A therapy glove that is open under the palm needs a tie from the back of the hand, between thumb and index finger, to the wrist band. From its start on the back panel, where it is sewn down, the way runs straight for 29 mm, turns 94° round the web of the thumb at 9 mm radius, runs 24 mm, turns 70° at 26 mm radius, and reaches the edge of the band after about 50 mm more. The band is 36 mm wide with a loop face, and the tie crosses it at a slant and grips it with a sewn-on patch of hook tape, 18 x 12 mm; it is pulled tight by hand at every session, lies on bare skin, and 20,000 are needed a year.

The way to the edge of the band adds up to about 150 mm: 29 + 15 + 24 + 32 + 50. I make the strap about 182 mm long, so just over 30 mm lie on the band. The 18 mm hook patch fits there with about 10 mm left to take up or let out.

It must not creep longer once it is pulled tight, so it is foam laminate with a woven backing. At 1.5 mm it still turns round the 9 mm bend at the thumb, and the foam side is kind to skin.

The width is 15 mm, which leaves 1.5 mm beside the hook patch on each edge. All four corners are rounded at 6 mm so that they don't peel up or scratch. A flat strip with no holes or shaping comes off a steel-rule die in one stroke, and takes its bends from the hand.

CAD program (CadQuery, mm):

```python
"""Outer strap."""

import cadquery as cq

CLOTH = 1.5  # foam laminate with a brushed loop face: knitted and stretchy in gussets and sleeves, with a woven backing that doesn't stretch in back panel and straps
STRAP_W = 15
STRAP_CORNER = 6
OUTER_STRAP = [(29, 9, 94), (24, 26, 70), (82, 0, 0)]
run = OUTER_STRAP
width = STRAP_W
thickness = CLOTH

strip = cq.Workplane("XY")
place = cq.Location((0, 0, 0))
for k, (length, radius, angle) in enumerate(run):
    flat = cq.Workplane("XY").box(length, width, thickness, centered=(False, True, False))
    if k in (0, len(run) - 1):
        flat = flat.edges("|Z and >X" if k else "|Z and <X").fillet(STRAP_CORNER)
    strip = strip.union(flat.val().moved(place))
    if angle:
        place = place * cq.Location((length, 0, -radius))
        bend = (
            cq.Workplane("YZ")
            .moveTo(0, radius + thickness / 2)
            .rect(width, thickness)
            .revolve(angle, (0, 0, 0), (1, 0, 0))
        )
        strip = strip.union(bend.val().moved(place))
        place = place * cq.Location((0, 0, 0), (0, 1, 0), angle) * cq.Location((0, 0, radius))

result = strip
```
